Most of the inner equipment of a 2U power supply stands on this floor; 300 are made a year. Take x from the case's centreline and y from its rear face. The floor rests on side flanges with screws from below at x = ±197, y = 100, 315 and 510. A flange nut also stands up at x = ±197, y = 290. The side walls are 418 mm apart, and the space runs from y = 67 to 550. The bottom cover is only 2 mm beneath. Three transformers of about 1.3 kg stand at x = -150, 0 and 150, y = 280, on M4 bolts 65 x 52 mm apart. A stiff cross wall bolts down at x = ±55 and ±165, y = 347. Circuit boards, two heat sinks held from below, a mains filter and earth leads also fasten here. So do nine clips for the mains cables and two posts for high-voltage leads. Wire bundles must be tied down at 25 places.

Nothing may hang below the floor by 2 mm, so the studs and standoffs are pressed in from underneath and end flush. That suits 2 mm 5052 aluminium, punched, bent and conversion coated to carry earth current.

The sheet is 410 x 460 mm, with a 14 mm lip turned up at front and rear to stiffen the ends. The cross wall stiffens the middle, next to the transformers.

The heat sinks' screws come from below, in 100 degree seats sunk 0.2 mm. Holes of 8 mm clear the two flange nuts.

For the wiring, 25 bridges are lanced up by 4 mm, each 24 mm long. A cable tie passes under the bridge and round the bundle, so no mounts are needed. Most are 8 mm wide, which keeps the bundle between the sheared edges; the two near the rear lip carry thin leads and are 4 mm wide. Each ramp runs 10 mm along the strip, leaving 4 mm flat on top. Ramps of 45 degrees would be likely to tear: they would stretch each 24 mm strip to 27.3 mm, or 14%, and 5052-H32 sheet bears about 12%. The long ramps stretch it to 25.5 mm, or 6%, at the same height and length.

The part in build123d (millimetres):

```python
"""Deck."""

from math import radians, tan
from build123d import *

UP, DOWN, REAR, FRONT, RIGHT = (0, 0, 1), (0, 0, -1), (0, -1, 0), (0, 1, 0), (1, 0, 0)
HANDS, HAND_NAMES = (-1, 1), ("left", "right")
M3_STUD = 3
M5_STUD = 5
M3_CLINCH = 4.2
M4_STANDOFF = 7.1
FLUSH_SEAT, FLUSH_HOLE, FLUSH_ANGLE = 5.6, 3.5, 100  # M3 flat heads for thin sheet
FLUSH_SLOPE = tan(radians(FLUSH_ANGLE / 2))
SUNK = 0.2
COVER_T = 1.2
SIDE_T = 2
DECK_T = 2
RAIL_X = 197
COVER_SCREW_Y, DECK_SCREW_Y = (30, 290), (100, 315, 510)
DECK_X, DECK_Y, DECK_LIP = 205, (76, 536), 14
DECK_UNDER = COVER_T + SIDE_T
DECK_TOP = DECK_UNDER + DECK_T
BULKHEAD_Y = 336
BULKHEAD_STUD_X = (-165, -55, 55, 165)
NUT_ROOM = 8
BULKHEAD_STUD_Y = BULKHEAD_Y + 11
WINDOW_X = (-75, 68)
FILTER = (182, 160)
FILTER_EARS = 66
MAINS_EARTH = (162, 91)  # for the inlet's earth lead alone
DECK_EARTHS = [(-176, 89), (-16, 118), (-2, 118), (165, 495)]  # to the mains transformer, the socket's shell, the output board and the front panel
CORE_X, CORE_Y, TONGUE, STACK, CORE_POST = (-150, 0, 150), 280, 26, 36, 18  # EI 78 laminations
CORE_BOLTS = (2.5 * TONGUE, 2 * TONGUE)
CORE_Z = DECK_UNDER + CORE_POST + STACK / 2
SINK_X = (-103, 86)
SINK_Y = 150
SINK_SCREWS = [(-45, 18), (45, 18)]
PAD_T = 0.3
BOARD_POST = 12
NYLON_POST = 25
BOARD_Z = DECK_UNDER + BOARD_POST


def corners(w, h, x=0, y=0):
    return [(x + i * w / 2, y + j * h / 2) for j in HANDS for i in HANDS]


AMP_SIZE, AMP_HOLES = (110, 64), corners(100, 41, y=-6.5)
DEVICE_Y = AMP_SIZE[1] / 2 + 0.5
SUPPLY_AT = (-115, 440)
SUPPLY_HOLES = corners(118, 78)
CONTROL_AT = (50, 473)
CONTROL_HOLES = [(x, y) for x in (-79, 0, 79) for y in (-49, 49)]
OUTPUT_AT = (-8, 155)
OUTPUT_HOLES = [(x, y) for x in (-46, 46) for y in (-62, 8, 62)]
LOOM_X = 190
LOOM_Y = 316
HV_CLIP_X = 90
HV_LOOM_Y = 224
HV_POST = 50
CLIP_REACH = 9
CLIPS = {  # bore, height of the foot, and each one's x, y and turn: mains lies on the deck, high voltage stands on posts
    "Cable clip": (6, DECK_TOP, [(LOOM_X, 240, 0), *[(x, LOOM_Y, -90) for x in (135, 45, -45, -135)], (-LOOM_X, 240, 180), (-LOOM_X, 125, 180)]),
    "Switch clip": (7, DECK_TOP, [(LOOM_X, y, 0) for y in (380, 455)]),
    "Lead clip": (4, DECK_TOP + HV_POST, [(s * HV_CLIP_X, HV_LOOM_Y, -90) for s in HANDS])}
BRIDGE_LENGTH, BRIDGE_HIGH, BRIDGE_RAMP = 24, 4, 10  # lanced up from the deck, for a cable tie; long ramps keep the stretch to 6%
STEM_X, AISLE_X, AMP_LANE_X, TAPS_X = -92, (-64, WINDOW_X[1]), (-175, 158), 22
BOARDS_Y, AISLE_Y, CROSS_Y, DRIVE_Y, SPINE_Y, REAR_Y, FAN_LANE_Y = 374, 285, 241, 214, 198, 115, 88.5
BRIDGES = {  # x, y and the way of the bundle: the power loom's, then the signal looms'
    "supply": (STEM_X, BOARDS_Y, FRONT), "stem": (STEM_X, AISLE_Y, FRONT),
    **{name: (x, CROSS_Y, RIGHT) for name, x in (("A foot", -135), ("B foot", -38), ("cross", 18), ("C foot", 112))},
    "spine": (OUTPUT_AT[0], SPINE_Y, FRONT), "fork": (*OUTPUT_AT, FRONT), "left rear": (-30, REAR_Y, FRONT), "right rear": (10, REAR_Y, FRONT),
    **{f"{side} lip": (OUTPUT_AT[0] + 66 * s, FAN_LANE_Y, RIGHT) for side, s in zip(HAND_NAMES, HANDS)},
    **{f"{side} {name}": (x, y, FRONT) for side, x in zip(HAND_NAMES, AMP_LANE_X) for name, y in (("near", 206), ("far", 150))},
    **{f"{side} {name}": (x, y, FRONT) for side, x in zip(HAND_NAMES, AISLE_X) for name, y in (("front", BOARDS_Y), ("aisle", AISLE_Y))},
    "left drive": (-112, DRIVE_Y, RIGHT), "right drive": (108, DRIVE_Y, RIGHT),
    "taps 1": (TAPS_X, SPINE_Y, FRONT), "taps 2": (TAPS_X, 135, FRONT), "interface": (135, 385, RIGHT)}
BRIDGE_WIDTHS = {name: 4 if "lip" in name else 8 for name in BRIDGES}  # a bundle lies between the sheared edges


def at(x, y, z, way=UP):
    return Plane((x, y, z), x_dir=(0, 1, 0) if way[0] else (1, 0, 0), z_dir=way).location


def block(x, y, z):
    """A box between the given limits."""
    return Solid.make_box(x[1] - x[0], y[1] - y[0], z[1] - z[0], Plane((x[0], y[0], z[0])))


def flange(corner, out, rise, width, leg, t):
    """A flange bent through 90 degrees; corner is the middle of its sharp outside edge."""
    with BuildPart() as bent:
        with BuildSketch(Plane(corner, x_dir=out, z_dir=Vector(out).cross(Vector(rise)))):
            with BuildLine():
                RadiusArc((-2 * t, 0), (0, 2 * t), -2 * t)
                Polyline((0, 2 * t), (0, leg), (-t, leg), (-t, 2 * t))
                RadiusArc((-t, 2 * t), (-2 * t, t), t)
                Line((-2 * t, t), (-2 * t, 0))
            make_face()
        extrude(amount=width / 2, both=True)
    return bent.part


SINKS = [Location((x, SINK_Y, DECK_TOP), (0, 0, 90 * s)) for s, x in zip(HANDS, SINK_X)]
AMPS = [sink * Pos(0, -PAD_T - DEVICE_Y, BOARD_Z - DECK_TOP) for sink in SINKS]
SUPPLY, CONTROL = Pos(*SUPPLY_AT, BOARD_Z), Pos(*CONTROL_AT, BOARD_Z)
OUTPUT = Pos(*OUTPUT_AT, DECK_TOP + NYLON_POST) * Rot(0, 0, 180)
CORES = [Pos(x, CORE_Y, CORE_Z) for x in CORE_X]


def plan(place, points):
    """Where points of a placed piece lie on the deck."""
    return [tuple((place * Pos(*p)).position)[:2] for p in points]


BOARD_POSTS = [*plan(AMPS[0], AMP_HOLES), *plan(AMPS[1], AMP_HOLES), *plan(SUPPLY, SUPPLY_HOLES), *plan(CONTROL, CONTROL_HOLES)]
CORE_POSTS = [p for core in CORES for p in plan(core, corners(*CORE_BOLTS))]
SINK_HOLES = [p for sink in SINKS for p in plan(sink, SINK_SCREWS)]
BULKHEAD_STUDS = [(x, BULKHEAD_STUD_Y) for x in BULKHEAD_STUD_X]
FILTER_STUDS = [(FILTER[0], FILTER[1] + s * FILTER_EARS / 2) for s in HANDS]
OUTPUT_STUDS = plan(OUTPUT, OUTPUT_HOLES)
CLIP_PLACES = {name: [Location((x, y, z), (0, 0, turn)) * Pos(-CLIP_REACH, 0) for x, y, turn in places] for name, (_, z, places) in CLIPS.items()}
CLIP_STUDS, POST_STUDS = ([tuple(place.position)[:2] for name in names for place in CLIP_PLACES[name]]
                          for names in (("Cable clip", "Switch clip"), ("Lead clip",)))
DECK_STUDS = BULKHEAD_STUDS + FILTER_STUDS + OUTPUT_STUDS + DECK_EARTHS + CLIP_STUDS + POST_STUDS
DECK_HOLES = [(s * RAIL_X, y) for s in HANDS for y in DECK_SCREW_Y]


def plain_deck():  # underside on z = 0
    t = DECK_T
    with BuildPart() as deck:
        add(block((-DECK_X, DECK_X), (DECK_Y[0] + 2 * t, DECK_Y[1] - 2 * t), (0, t)))
        for y, out in zip(DECK_Y, (REAR, FRONT)):
            add(flange((0, y, 0), out, UP, 2 * DECK_X, DECK_LIP, t))
        for places, d in ((BOARD_POSTS + DECK_HOLES, M3_CLINCH), (CORE_POSTS, M4_STANDOFF), (DECK_STUDS, M3_STUD), ([MAINS_EARTH], M5_STUD),
                          ([(s * RAIL_X, COVER_SCREW_Y[1]) for s in HANDS], NUT_ROOM)):
            with Locations(places):
                Hole(d / 2)
        with Locations([at(*p, 0, DOWN) for p in SINK_HOLES]):
            CounterSinkHole(FLUSH_HOLE / 2, FLUSH_SEAT / 2 + SUNK * FLUSH_SLOPE, t, FLUSH_ANGLE)
    return deck.part


high, ramp, t = BRIDGE_HIGH, BRIDGE_RAMP, DECK_T
slope = (ramp ** 2 + high ** 2) ** 0.5  # the ramp's length along the sheet
under, over = (BRIDGE_LENGTH / 2 + s * t / 2 * (slope - ramp) / high for s in HANDS)  # mitred at half the ramp's angle
with BuildSketch(Plane.XZ) as arch:
    Polygon((0, high), (under - ramp, high), (under, 0), (over, t), (over - ramp, high + t), (0, high + t), align=None)
    mirror(about=Plane.YZ)
bridges = {width: extrude(arch.sketch, width / 2, both=True) for width in set(BRIDGE_WIDTHS.values())}
with BuildPart() as deck:
    add(plain_deck())
    for width, bridge in bridges.items():
        with Locations([Plane((x, y, 0), x_dir=way, z_dir=UP) for name, (x, y, way) in BRIDGES.items() if BRIDGE_WIDTHS[name] == width]):
            Box(2 * under, width, 2 * t, mode=Mode.SUBTRACT)
            add(bridge)

result = deck.part
```
